We need a clamp for the moving lines of a robot's lift. Six round lines, 4 mm in diameter (in half of the places one is only 2.4) and bonded side by side, form a flat band up to 24 mm wide. The band lies on a flat face and must be held there while the loop beyond it rolls up and down at 500 mm/s, all day, in clean air. The loop pulls with only a few newtons. The lines may be squeezed by a tenth of their diameter, and their sleeves must not be cut or chafed.

Measured from the band's middle, two M3 screws go into the face, at 15.5 mm to either side. In two of the four places a wall stands 19.5 mm from the middle. Each robot has four clamps, so we make 800 a year.

The squeeze decides the groove: 24 mm wide and 3.6 deep, it presses each 4 mm line by 0.4, the tenth allowed. When the screws are tight, the clamp's two ends sit on the face, so nobody can overtighten the lines.

Acetal suits the job. It is smooth against the sleeves, needs no coating and doesn't flake like paint. The clamp is milled from bar, groove first, then the rounding at its ends, and then drilled.

The body is 38 × 12 × 7 mm. Its width leaves 0.5 mm to the wall, and puts 1.8 mm of material on both sides of each 3.4 mm screw hole. Above the groove 3.4 mm remains, and 2.4 at its rounded ends, which is ample for a few newtons. All four places take the same piece.

The loop bends away from the face, over the end of the groove, and a sharp edge there would chafe the sleeves. So the edges of the groove's roof and sides are rounded to a radius of 1 mm at both ends. The roof rises to 4.6 mm at its ends, clear of the 4 mm lines, and 10 mm of the 12 still grips in full.

CAD program (FreeCAD, mm):

```python
"""Cable clamp."""

import FreeCAD as App
import Part
from FreeCAD import Vector

CLEARANCE = {2: 2.4, 2.5: 2.9, 3: 3.4, 4: 4.5, 5: 5.5, 6: 6.6}  # ISO 273 medium


def grid(xs, ys):
    return [(x, y) for x in xs for y in ys]


def both(size, middle=0):
    return middle - size, middle + size


def above(points, z):
    """Places on a face that looks up."""
    return [Vector(x, y, z) for x, y in points]


MAST_W = 38
CLAMP_T = 7
CLAMP_W = 12
CLAMP_SCREWS = both(15.5)
LINE_D, LINES, LINE_GRIP = 4, 6, 0.4  # six lines are bonded side by side to a flat band, which the clamps squeeze by a tenth
MOUTH_R = 1  # the loop bends over the groove's ends, and a sharp edge would chafe the sleeves


def drilled(shape, places, d, depth):
    return shape.cut([Part.makeCylinder(d / 2, depth, place, Vector(0, 0, -1)) for place in places])


def cleared(shape, places, m, depth):
    return drilled(shape, places, CLEARANCE[m], depth)


clamp = Part.makeBox(MAST_W, CLAMP_W, CLAMP_T, Vector(-MAST_W / 2, -CLAMP_W / 2, 0))
clamp = clamp.cut(Part.makeBox(LINES * LINE_D, CLAMP_W, LINE_D - LINE_GRIP, Vector(-LINES * LINE_D / 2, -CLAMP_W / 2, 0)))
middles = [(edge, edge.CenterOfMass) for edge in clamp.Edges]
clamp = clamp.makeFillet(MOUTH_R, [edge for edge, p in middles if abs(p.x) < LINES * LINE_D / 2 + 1 and abs(p.y) > 1 and p.z < LINE_D])  # roof and sides, at both ends
clamp = cleared(clamp, above(grid(CLAMP_SCREWS, (0,)), CLAMP_T), 3, CLAMP_T)

result = clamp
Part.show(result)
```
